The flange joins a wrist motor's shaft to a detachable artificial hand, 20 a year. Measure forward from the front bearing's inner ring, 12 mm in the bore and 14.9 mm outside, which the flange must clamp. The shaft has a hexagon 10.45 mm across flats, and a 20 mm washer and M10 nut seat at 5 mm. A fixed plate, 35 mm across with a 19 mm hole, reaches 1.5 mm. A fixed ring with a 38 mm bore reaches 4.3 mm and has an arc slot on a 23 mm radius, which limits the turn through a 3 mm pin, 10 mm long. The hand's ring has a 36 mm bore 6.5 mm deep, seats at 8 mm, takes 3.4 mm of the same pin, and has three M2.5 set screws 3 mm beyond its seat. The worst twist is 3.5 N m.

The flange has to grip the bearing's inner ring without touching anything fixed. A 14.8 mm boss passes through the plate's hole, and the rest of the back stands at 2 mm, clear of the plate by 0.5 mm. A 32 mm hub then passes through the fixed ring, and a 54 mm disc opens out at 5.5 mm, 1.2 mm in front of it.

I turn it from 6061, broach the 10.5 mm hexagon and anodise it. The hexagon carries the twist without a separate key.

The 3 mm pin is pressed through the 2.5 mm disc and works on both sides, as wrist stop and as hand drive. At 3.5 N m it carries 152 N. At the stop, hand and slot push it opposite ways, 6.85 mm apart. If the set screws took nothing, its hole's edges would see 152 x 6.85 x 6 / (3 x 2.5²) = 333 MPa, above 6061's tensile yield, so this seat is to be tested. A 35.95 mm pilot, 5.6 mm long, centres the hand. A groove 2.8 mm wide takes the set screws, so the hand can't pull off and burrs don't jam the pilot.

The model, in build123d:

```python
"""Drive flange."""

import math
from build123d import *

EDGE = 0.3  # lead-in on turned edges
SLIP = 0.05  # clearance of the pilot, on diameter
PRESS = 0.02
FRONT_X = 186
FRONT_L = 20
RETAINER_T = 1.5
NUT_X = 211
DRIVE_HEX = 10.5
STOP_R = 23
STOP_D = 3
STOP_ANGLE = -90
DRIVE_X, DRIVE_D, DRIVE_T, PILOT_D, PILOT_L = FRONT_X + FRONT_L, 54, 2.5, 36, 5.6
KNURL_X = 214
KNURL_L = 6
PLUS_Z, MINUS_Z = Vector(0, 0, 1), Vector(0, 0, -1)


def around(r, angle, z=0):
    return Vector(r * math.sin(math.radians(angle)), r * math.cos(math.radians(angle)), z)


def eased(section, edge=EDGE):
    """The section, drawn anticlockwise, with a chamfer on each square outside corner that isn't marked "sharp"."""
    corners, out = [Vector(p[0] / 2, p[1]) for p in section], []
    for k, here in enumerate(corners):
        back, on = corners[k - 1] - here, corners[(k + 1) % len(corners)] - here
        square = here.X > 0 and len(section[k]) == 2 and on.normalized().cross(back.normalized()).Z > 0.99
        size = min(edge, 0.4 * back.length, 0.4 * on.length)
        out += [here + back.normalized() * size, here + on.normalized() * size] if square else [here]
    return [(round(2 * p.X, 3), round(p.Y, 3)) for p in out]


def half_section(section):
    with BuildSketch(Plane.XZ, mode=Mode.PRIVATE) as half:
        Polygon(*[(d / 2, z) for d, z in section], align=None)
    return half.sketch


def hole(at, along, d, depth, **more):
    """A drilled hole. More: flat (bottom), ream, sink (countersink diameter), tap (thread) with tap_depth."""
    return dict(at=Vector(at), along=Vector(along), d=d, depth=depth, **more)


def drills(holes):
    """The metal that these holes take away."""
    tools = []
    for h in holes:
        point = 0 if h.get("flat") else 0.3 * h["d"]
        mouth = h.get("tap", h["d"])
        side = [(h["sink"], 0), (mouth, (h["sink"] - mouth) / 2)] if "sink" in h else [(mouth, 0)]
        side += [(mouth, h["tap_depth"]), (h["d"], h["tap_depth"])] if "tap" in h else []
        outline = Face(Wire.make_polygon([(d / 2, 0, z) for d, z in [(0, 0), *side, (h["d"], h["depth"]), (0, h["depth"] + point)]]))
        seam = PLUS_Z if abs(h["along"].Z) < 1e-6 else None
        tools.append(Plane(h["at"], x_dir=seam, z_dir=h["along"]).location * Solid.revolve(outline, 360, Axis.Z))
    return tools


DRIVE_FACE, NUT_SEAT = KNURL_X - DRIVE_X, NUT_X - DRIVE_X
DRIVE_FLANGE = eased([(DRIVE_HEX, 0, "sharp"), (14.8, 0), (14.8, RETAINER_T + 0.5), (32, RETAINER_T + 0.5), (32, DRIVE_FACE - DRIVE_T), (DRIVE_D, DRIVE_FACE - DRIVE_T), (DRIVE_D, DRIVE_FACE), (PILOT_D - SLIP, DRIVE_FACE),
                      (PILOT_D - SLIP, DRIVE_FACE + KNURL_L / 2 - 1.4, "sharp"), (PILOT_D - 2, DRIVE_FACE + KNURL_L / 2 - 1.4), (PILOT_D - 2, DRIVE_FACE + KNURL_L / 2 + 1.4),
                      (PILOT_D - SLIP, DRIVE_FACE + KNURL_L / 2 + 1.4, "sharp"), (PILOT_D - SLIP, DRIVE_FACE + PILOT_L), (29, DRIVE_FACE + PILOT_L), (29, DRIVE_FACE + 0.5),
                      (25, DRIVE_FACE + 0.5), (25, NUT_SEAT), (DRIVE_HEX, NUT_SEAT, "sharp")])
DRIVE_FLANGE_HOLES = [hole(around(STOP_R, STOP_ANGLE, DRIVE_FACE), MINUS_Z, STOP_D - PRESS, DRIVE_T + 1.5, ream=True)]

with BuildPart() as flange:
    revolve(half_section(DRIVE_FLANGE), Axis.Z)
    with BuildSketch():
        RegularPolygon(DRIVE_HEX / 2, 6, major_radius=False)
    extrude(amount=NUT_SEAT, mode=Mode.SUBTRACT)
    add(drills(DRIVE_FLANGE_HOLES), mode=Mode.SUBTRACT)

result = flange.part
```
